Each cleaning roller of a robot vacuum carries two of these wipers, which beat dust out of rugs and flick it off hard floors. Measured from the roller's axis, the core is 9.5 mm in radius and its slot's floor lies at 7.2 mm. The slot is 1.7 mm wide and 116 mm long, and runs as a shallow V whose middle stands 8 mm round from its ends. The axis is 19 mm above the floor, and the roller may sink 1.5 mm further. The tunnel round it has a radius of about 20.5 mm, and the edges of the guard at its mouth come within 19.6 mm of the axis. It turns at 1,100 rpm over grit, hair and damp spots. With two in each robot, 400,000 are needed a year.

A wiper that hits the floor 18 times a second must bend and spring back without tearing, and natural rubber does that best among the common rubbers. It is pressed in a mould, because the V cannot be cut from a straight extrusion.

The blade is 1.64 mm thick, 0.06 less than the slot, which leaves a film for glue. It stands on the slot's floor and reaches a radius of 19 mm. That just touches a hard floor, bends by up to 1.5 mm when the roller sinks, and stays 1.5 mm clear of the tunnel and 0.6 mm clear of the guard's edges. Its outer edge follows the roller's cylinder, so ends and middle reach equally far in spite of the V. Since the V spreads over 8 mm, the blade meets the floor bit by bit and does not slap it along its whole length. Some 9.5 mm stands free of the core to bend.

The model, in build123d:

```python
"""Roller blade. One V-shaped row; x runs along the roller's axis, and z outward from it."""

from build123d import *

DRAFT = 0.6
ROLLER_D = 38
ROLLER_L = 123
CHEVRON = 4
ROLLER_SLOT_R = 7.2
BLADE_SLOT = 1.7
KEEP = Mode.INTERSECT
ASIDE = Mode.PRIVATE
SIDES = (1, -1)


def disc(d, x=0, y=0):
    with BuildSketch() as sketch:
        with Locations((x, y)):
            Circle(d / 2)
    return sketch.sketch


def outline(*corners):
    """A polygon through (x, y) or (x, y, corner radius)."""
    with BuildSketch() as sketch:
        Polygon(*[c[:2] for c in corners], align=None)
        for x, y, r in (c for c in corners if len(c) > 2):
            fillet(sketch.vertices().sort_by_distance((x, y, 0))[0], r)
    return sketch.sketch


def prism(sketches, start, end, mode=Mode.ADD, on=Plane.XY, draft=DRAFT):
    """Extrudes sketches from one level of a plane to another; the draft narrows them on the way."""
    way = on.z_dir * (end - start)
    solids = [Solid.extrude(on.offset(start) * f, way) for sketch in (sketches if isinstance(sketches, list) else [sketches]) for f in sketch.faces()]
    if draft:
        root = Plane(on.offset(start).origin, z_dir=way)
        solids = [s.draft([f for f in s.faces() if abs(f.normal_at().dot(on.z_dir)) < 0.5], root, draft) for s in solids]
    if mode != ASIDE:
        add(solids, mode=mode)
    return solids[0] if len(solids) == 1 else Compound(solids)


def slab(sketches, start, end, mode=Mode.ADD, on=Plane.XY):
    """A prism without draft."""
    return prism(sketches, start, end, mode, on, 0)


def chevron(length, thickness):
    return outline(*[(x, y + s * thickness / 2) for s in SIDES for x, y in ((-length / 2, -CHEVRON), (0, CHEVRON), (length / 2, -CHEVRON))[::s]])


with BuildPart() as part:
    slab(chevron(ROLLER_L - 7, BLADE_SLOT - 0.06), ROLLER_SLOT_R, ROLLER_D / 2 + 1)
    slab(disc(ROLLER_D), -ROLLER_L, ROLLER_L, KEEP, Plane.YZ)

result = part.part
```
